In a robot's wrist, a bevel gear on a hollow shaft needs its two bearings held in line inside an aluminium casting. Distances are from the point where the gear axes cross.

- Bearings: 45 × 68 × 12 mm, at 48 to 60 mm and 138 to 150 mm. Their inner rings are pressed on the shaft, so the outer rings must slide in.
- Casting: 84 mm bore from 170 to 216 mm, then an 89.5 mm recess to the joint face at 222 mm, which a reducer covers. Ahead of the bore there is a rough hole of 79 mm.
- Tooth load: 1,980 N across the shaft, 31 mm from the crossing, and 490 N along it.
- A smaller bevel gear runs in bearings inside the hollow shaft. It adds up to 1,370 N across the shaft, 19 mm from the crossing, and 340 N along it.
- A coupling 56 mm across turns behind the rear bearing.
- Keep the gear mesh steady under load. Yearly need: 1,500.

The casting can grip this piece only at the rear, while the heaviest bearing load, about 4.4 kN when both gears push the same way, comes 118 mm ahead of that grip. It is therefore a stiff cantilevered sleeve, turned from C45.

It is 76 mm outside and 62 mm inside between the bearings, but behind the rear one its wall is only 3 mm. At the front bearing it gives about 0.03 mm, two thirds of it in bending and the rest in shear; aluminium would give three times that. It passes the rough hole with 1.5 mm to spare all round.

The grip is 44 mm long and 84.08 mm across, a press fit in the 84 mm bore. An 88 mm collar sets the depth, and the reducer then traps it.

Both bearing seats are 68.02 mm, so the outer rings slide. They meet the ends of the 62 mm middle bore, which sets their spacing. Behind them a 70 mm bore leaves 7 mm round the coupling.

The model, in FreeCAD:

```python
"""Bevel cartridge."""

import FreeCAD as App
import Part
from FreeCAD import Vector

FOREARM_LENGTH = 1225
CHAMFER = 0.5
TIGHT = 0.08  # on a shaft that is pressed in
EASE = 0.02  # on the seat of a bearing ring that slides in

WRIST_GEAR_CASE = [(190, 6, 78), (156, 78, 88)]
FOREARM_END = 925
ROLL_FACE = FOREARM_END + WRIST_GEAR_CASE[0][2] - FOREARM_LENGTH
CARTRIDGE_D, CARTRIDGE_COLLAR = 84, 88
CARTRIDGE_BEARINGS = (48, 138)
OUTSIDE = [(76, 49, 172), (CARTRIDGE_D + TIGHT, 172, -ROLL_FACE - 6), (CARTRIDGE_COLLAR, -ROLL_FACE - 6, -ROLL_FACE)]
INSIDE = [(68 + EASE, 49, CARTRIDGE_BEARINGS[0] + 12), (62, CARTRIDGE_BEARINGS[0] + 12, CARTRIDGE_BEARINGS[1]),
          (68 + EASE, CARTRIDGE_BEARINGS[1], 152), (70, 152, -ROLL_FACE)]


def revolved(corners):
    """A solid about z from corners (radius, z)."""
    points = [Vector(r, 0, z) for r, z in corners]
    face = Part.Face(Part.makePolygon(points + points[:1]))
    return Part.makeSolid(face.revolve(Vector(0, 0, 0), Vector(0, 0, 1), 360))


def contour(steps, side):
    """Corners (radius, z) along turned steps, each outside corner chamfered; side is 1 for a shaft and -1 for a bore."""
    points = []
    for k, (d, z0, z1) in enumerate(steps):
        before = steps[k - 1] if k else None
        after = steps[k + 1] if k + 1 < len(steps) else None
        for z, way, other in ((z0, 1, before), (z1, -1, after)):
            proud = other is None or side * (d - other[0]) > 2 * CHAMFER
            if proud:
                points += [(d / 2 - side * CHAMFER, z), (d / 2, z + way * CHAMFER)][::way]
            else:
                points.append((d / 2, z))
    return points


outer, inner = contour(OUTSIDE, 1), contour(INSIDE, -1)
cartridge = revolved(outer + inner[::-1])

result = cartridge
Part.show(result)
```
